An encoder's turning parts sit on one sleeve, which fixes to the rear of a motor shaft and must come off for service. Distances run rearward from the shaft's shoulder.

- Shaft stub: 13.97 mm diameter, 15 mm long, with an M5 thread in its end.
- A 3 mm pin stands 3 mm out of the shoulder, 11 mm from the axis, and fixes the angle.
- Two bearings of 20 mm bore, 7 mm wide, start at 9.3 and 21.8 mm. A spacer between them, 5.5 mm long and of 20.1 mm bore, stops the second.
- Resolver rotor: 17 mm bore, from 28.8 to 42.8 mm, bonded.
- Pinion: 12 mm bore, from 56.5 to 60.5 mm, pressed.
- The sleeve enters the encoder's frame from the rear, through a 29 mm opening.
- The fitter sees only the rear end when fitting it.
- Speed 1,200 rpm; torque only bearing and gear friction.
- 1,500 a year.

Each piece needs its own seat, and all load from the rear, so the outside steps down that way: 20.01 mm for the bearings, 16.97 for the resolver, 12.03 for the pinion. All are turned in one chucking, which keeps them true to each other. 303 stainless cuts well and does not rust on bare fits.

The front flange is 28 mm, so it passes the 29 mm opening and still has room for the pin's hole. A 14 mm socket, 16 mm deep, goes over the stub and leaves 1 mm at its end. The front face therefore seats on the shoulder. An M5 screw through the 5.5 mm bore holds it there.

The fitter cannot see the pin. A slot 1.5 mm wide in the rear end lies in line with the pin's hole, and a screwdriver turns the sleeve until it drops on. The hole is countersunk to 4.4 mm to catch the pin.

The part in CadQuery (millimetres):

```python
"""Coupler. Z points toward the shaft, whose shoulder is at z = 7.8. The slot in its end lies in line with the pin's hole: a screwdriver turns it until it drops onto the pin."""

import cadquery as cq

CLEAR = {3: 3.4, 4: 4.5, 5: 5.5, 8: 9}
BRACKET_L = 49
END_PLATE_T = 5
STACK_L = 231
STACK_FRONT = -BRACKET_L - END_PLATE_T
STACK_REAR = STACK_FRONT - STACK_L
HOUSING_X = STACK_REAR - END_PLATE_T
BEARING_FIT = 0.01  # the middle of a k seat
STUB_D = 14
STUB_X = -338
PIN_D = 3
PIN_R = 11
PAD_Z = -55
DIAPHRAGM_T = 0.8
ENCODER_X = HOUSING_X + PAD_Z - DIAPHRAGM_T
ENCODER_L = 42
ENCODER_BEARING, ENCODER_BEARING_Z = (20, 32, 7), (-1.5, -14)  # 6804
RESOLVER_BORE = 17
CLAMP_GAP = 0.2
GEAR_PLATE_T = 6
GEAR_PLATE_Z = -ENCODER_L - CLAMP_GAP - GEAR_PLATE_T
BOND_PLAY = 0.03
PINION_BORE, PINION_W, PINION_Z, PINION_PRESS = 12, 4, GEAR_PLATE_Z - 0.5, 0.03
COUPLER_D, COUPLER_FRONT, COUPLER_END, COUPLER_SOCKET = 28, STUB_X - ENCODER_X, PINION_Z - PINION_W - 2, 16
DRIVER_SLOT = 1.5  # wide and deep, for a 1.2 x 8 blade


def C(size):
    return "chamfer", size


def R(size):
    return "radius", size


def outline(points):
    """A closed sketch through corners (u, v), or (u, v, C(...) or R(...)); on XZ it is a half section to revolve."""
    corners = [point[:2] for point in points]
    sketch = cq.Sketch().polygon([*corners, corners[0]])
    for u, v, (kind, size) in (point for point in points if len(point) == 3):
        corner = sketch.reset().vertices(cq.selectors.NearestToPointSelector((u, v, 0)))
        sketch = corner.chamfer(size) if kind == "chamfer" else corner.fillet(size)
    return sketch.reset()


WIDTH = ENCODER_BEARING[2]
COUPLER_OUTSIDE = [((PINION_BORE + PINION_PRESS) / 2, COUPLER_END, C(0.4)), ((PINION_BORE + PINION_PRESS) / 2, PINION_Z, R(0.2)), ((RESOLVER_BORE - BOND_PLAY) / 2, PINION_Z, C(0.4)),
                   ((RESOLVER_BORE - BOND_PLAY) / 2, ENCODER_BEARING_Z[1] - WIDTH + 0.3, R(0.2)), ((ENCODER_BEARING[0] + BEARING_FIT) / 2, ENCODER_BEARING_Z[1] - WIDTH + 0.3, C(0.4)),
                   ((ENCODER_BEARING[0] + BEARING_FIT) / 2, ENCODER_BEARING_Z[0]), (11.5, ENCODER_BEARING_Z[0]), (11.5, 1.5, R(0.4)), (COUPLER_D / 2, 1.5, C(0.3)), (COUPLER_D / 2, COUPLER_FRONT, C(0.3))]
COUPLER_BORE = [(STUB_D / 2, COUPLER_FRONT, C(0.6)), (STUB_D / 2, COUPLER_FRONT - COUPLER_SOCKET, R(0.2)), (CLEAR[5] / 2, COUPLER_FRONT - COUPLER_SOCKET)]
PIN_SOCKET, PIN_SOCKET_DEPTH, PIN_LEAD_D = PIN_D + 0.1, 4, 4.4

driver_slot = (
    cq.Workplane("XY", origin=(0, 0, COUPLER_END))
    .box(COUPLER_D, DRIVER_SLOT, DRIVER_SLOT, centered=(True, True, False))
)

coupler = (
    cq.Workplane("XZ")
    .placeSketch(outline([*COUPLER_OUTSIDE, *COUPLER_BORE, (CLEAR[5] / 2, COUPLER_END)]))
    .revolve(360, (0, 0, 0), (0, 1, 0))
    .copyWorkplane(cq.Workplane("XY", origin=(0, 0, COUPLER_FRONT)))
    .pushPoints([(PIN_R, 0)])
    .cskHole(PIN_SOCKET, PIN_LEAD_D, 90, PIN_SOCKET_DEPTH)
    .cut(driver_slot)
)

result = coupler
```
